Please design the swinging mount for the motor that nods a serving robot's head. The motor drives a screw upward, and as the head moves the motor must swing about 7° each way.

Everything is measured from the swing axis.

- Two fixed supports have inner faces 25.26 mm to either side of the screw, each with a 4.1 hole on the axis, 3 mm thick.
- A plate lies 48 mm below the axis, and the motor may not touch it.
- The motor is 42.3 square and 34 long below its mounting face. It has a pilot of 22 and M3 threads on a 31 square.

The screw pushes or pulls with up to 93 N and reverses at every change of aim. The pins must draw outward, so that the head with its motor lifts out for service. Dry indoor air; 3,000 a year.

The load of 93 N is small, but the pins need threads that last in thin sheet. So it is DC01 steel, 3.04 mm thick, laser cut, bent, tapped and zinc plated. That gives six turns of M3 in each ear for shoulder screws, whose 4 mm shoulders turn in the supports and draw out sideways.

The motor hangs under a plate with its pilot in a hole of 22.2 mm. Two ears, 16 mm wide, are bent up from it, 49.5 mm over their outer faces, which leaves 0.5 mm of play at each side.

The motor's face lies 8.5 mm below the swing axis. That leaves only 0.9 mm between the threaded holes and the bends. Holes cut in the flat sheet would be pulled out of round there, so the laser leaves them out, and they are drilled 2.5 and tapped M3 after bending, both ears in line. At 7° of lean the motor's lowest corner still passes about 3 mm above the plate below.

Each pin carries 46 N in the middle of its support, 9.6 mm out from the inner ends of the reliefs, so the 16 mm strip between them sees 6 × 46 × 9.6 / (16 × 3.04²) = 18 MPa. Reliefs beside the bends keep the plate's edges from tearing.

CAD program (build123d, mm):

```python
"""Motor cradle. The screw motor hangs under it; the origin lies on its trunnions."""

from build123d import *

YOKE_T = 3.04
CLEAR_M3 = 3.4
NEMA17 = (42.3, 31, 24)
STEPPER_PILOT = 22
PIVOT_W = 5
PIVOT_FLANGE = 1
ARM_X = 48
SPACER_L = 10
PIVOT_GAP = 2.3  # room at each side as the head is lowered between its bearings
PIVOT_X = ARM_X + SPACER_L + PIVOT_GAP  # inner face of a bearing
YOKE_X = PIVOT_X + PIVOT_W - PIVOT_FLANGE - YOKE_T
SCREW_X = -36
CRADLE_DROP = 8.5
SIDE_PLAY = 0.5
CRADLE_HALF = YOKE_X + SCREW_X - SIDE_PLAY
X = Vector(1, 0, 0)
Z = Vector(0, 0, 1)
SIDES = (1, -1)  # right, left
CUT = Mode.SUBTRACT


def square(pitch, centre=(0, 0)):
    return [(centre[0] + i * pitch / 2, centre[1] + j * pitch / 2) for i in SIDES for j in SIDES]


def outline(*corners):
    """A polygon; a third number rounds that corner."""
    face = Face(Wire.make_polygon([(c[0], c[1], 0) for c in corners]))
    for x, y, radius in (c for c in corners if len(c) == 3):
        face = face.fillet_2d(radius, [face.vertices().sort_by_distance((x, y, 0))[0]])
    return face


def symmetric(*corners):
    """The outline whose right half is given."""
    return outline(*corners, *[(-c[0], *c[1:]) for c in reversed(corners) if c[0]])


def discs(d, places):
    return [Face(Wire.make_circle(d / 2, Plane((x, y, 0)))) for x, y in places]


def bend(corner, one, other, length, t):
    """A square bend in sheet, inner radius t: the middle of its sharp outer corner, and the outward normals of its flanges."""
    along = one.cross(other)
    plane = Plane(Vector(corner) - (one + other) * 2 * t - along * length / 2, one, along)
    return Solid.make_cylinder(2 * t, length, plane, 90) - Solid.make_cylinder(t, length, plane)


t, side = YOKE_T, NEMA17[0] - 1
with BuildPart() as cradle:
    with BuildSketch(Plane.XY.offset(-CRADLE_DROP)):
        RectangleRounded(side, side, 6)
        add(discs(STEPPER_PILOT + 0.2, [(0, 0)]) + discs(CLEAR_M3, square(NEMA17[1])), mode=CUT)
        with GridLocations(2 * CRADLE_HALF, 0, 2, 1):
            Rectangle(4 * t, 16, mode=CUT)
            with GridLocations(0, 19, 1, 2):
                Rectangle(4 * t + 3, 3, mode=CUT)  # bend reliefs
    extrude(amount=t)
    with BuildSketch(Plane.YZ.offset(CRADLE_HALF - t), Plane.YZ.offset(-CRADLE_HALF)):
        add(symmetric((8, 2 * t - CRADLE_DROP), (8, 5, 6)))
        Circle(1.5, mode=CUT)
    extrude(amount=t)
    add([bend((s * CRADLE_HALF, 0, -CRADLE_DROP), -Z, X * s, 16, t) for s in SIDES])

result = cradle.part
```
